A culture dish must stay put when its microscope stage accelerates. A flat lock ring sits just above the dish, and two of these fingers reach in from it to press on the dish's polystyrene lid. Please design the finger.

Take the datum where the axis of its fixing screw meets the ring's top face. The screw is an M1.6 with a 3.2 mm pan head. The ring's inner edge crosses the finger's line at a slant, 1.4 to 3.9 mm from the datum. The lid's flat top lies 2.7 mm below the datum.

Each finger should press with 0.5 to 0.7 N; more would work against the magnets that hold the ring down. An error of 0.1 mm in height may change that by 0.15 N at most.

The finger's line passes 12.3 mm from the dish's centre, and light needs 10 mm free either side of that centre. The air is humid, at up to 45 °C, and the finger is wiped with ethanol. Quantity: 1,200 a year.

A light, repeatable force calls for a long, thin leaf. This one is laser cut from hard 301 strip, 0.3 mm thick and 3 mm wide, then formed. Stainless steel stands the humid air and the ethanol.

The toe touches the lid 16.9 mm from the screw, which is 15.3 mm beyond the edge of the screw's head. The stiffness is 3 x 193,000 x 0.00675 / 15.3³ = 1.1 N/mm. The finger is drawn as it sits. It is formed 0.5 mm lower, so it presses with about 0.55 N, and 0.1 mm of height error changes that by 0.11 N. Bending stress at the head's edge is 6 x 0.55 x 15.3 / (3 x 0.3²), about 190 MPa, which is low for hard strip.

The root stays flat for nearly 5 mm, past the ring's edge, before it slopes down at 13°. The tip turns up at 30°, so a smooth curve of 1.8 mm radius meets the polystyrene instead of a cut edge. Inside bends are 1.5 mm, five thicknesses, because hard strip can crack in tight ones.

At 3 mm wide, the finger stays 10.8 mm from the dish's centre.

The model, in build123d:

```python
"""Spring finger. The screw hole is the origin, and the toe presses on the dish's lid."""

from math import cos, radians, sin, tan
from build123d import *

M16_CLEAR = 1.8
HOLDER_Z = 0.3
SEAT_FLOOR = 1
DISH_H = 10
DISH_WALL = 1
DISH_Z = HOLDER_Z + SEAT_FLOOR
DISH_TOP = DISH_Z + DISH_H + DISH_WALL
LOCK_Z = 13.5
LOCK_T = 1.5
FINGER_W, FINGER_T, FINGER_BEND_R, FINGER_END_R = 3, 0.3, 1.5, 1.4
FINGER_ROOT, FINGER_TIP, FINGER_DOWN, FINGER_UP = 5, 3.5, 13, 30
FINGER_DROP = LOCK_Z + LOCK_T - DISH_TOP
TOE_R = FINGER_BEND_R + FINGER_T
TOE_SINK = TOE_R * (cos(radians(FINGER_UP - FINGER_DOWN) / 2) / cos(radians(FINGER_UP + FINGER_DOWN) / 2) - 1)
FINGER_SLOPE = (FINGER_DROP + TOE_SINK) / sin(radians(FINGER_DOWN))

with BuildPart() as finger:
    with BuildSketch(Plane.XZ) as side:
        with BuildLine():
            root = Line((-FINGER_W / 2, 0), (FINGER_ROOT, 0))
            slope = PolarLine(root @ 1, FINGER_SLOPE, -FINGER_DOWN)
            tip = PolarLine(slope @ 1, FINGER_TIP, FINGER_UP)
            knee, toe = root @ 1, slope @ 1
            knee_top = knee + Vector(FINGER_T * tan(radians(FINGER_DOWN) / 2), FINGER_T)
            toe_top = toe + Vector(0, FINGER_T / cos(radians(FINGER_UP + FINGER_DOWN) / 2)).rotate(Axis.Z, (FINGER_UP - FINGER_DOWN) / 2)
            Polyline(tip @ 1, tip @ 1 + Vector(0, FINGER_T).rotate(Axis.Z, FINGER_UP), toe_top, knee_top, (-FINGER_W / 2, FINGER_T), root @ 0)
        make_face()
        for corner, radius in ((knee, FINGER_BEND_R), (knee_top, TOE_R), (toe, TOE_R), (toe_top, FINGER_BEND_R)):
            fillet(side.vertices().sort_by_distance(corner)[0], radius)
    extrude(amount=FINGER_W / 2, both=True)
    fillet(finger.edges().filter_by(lambda e: abs(e.length - FINGER_T) < 1e-6), FINGER_END_R)
    Hole(M16_CLEAR / 2)

result = finger.part
```
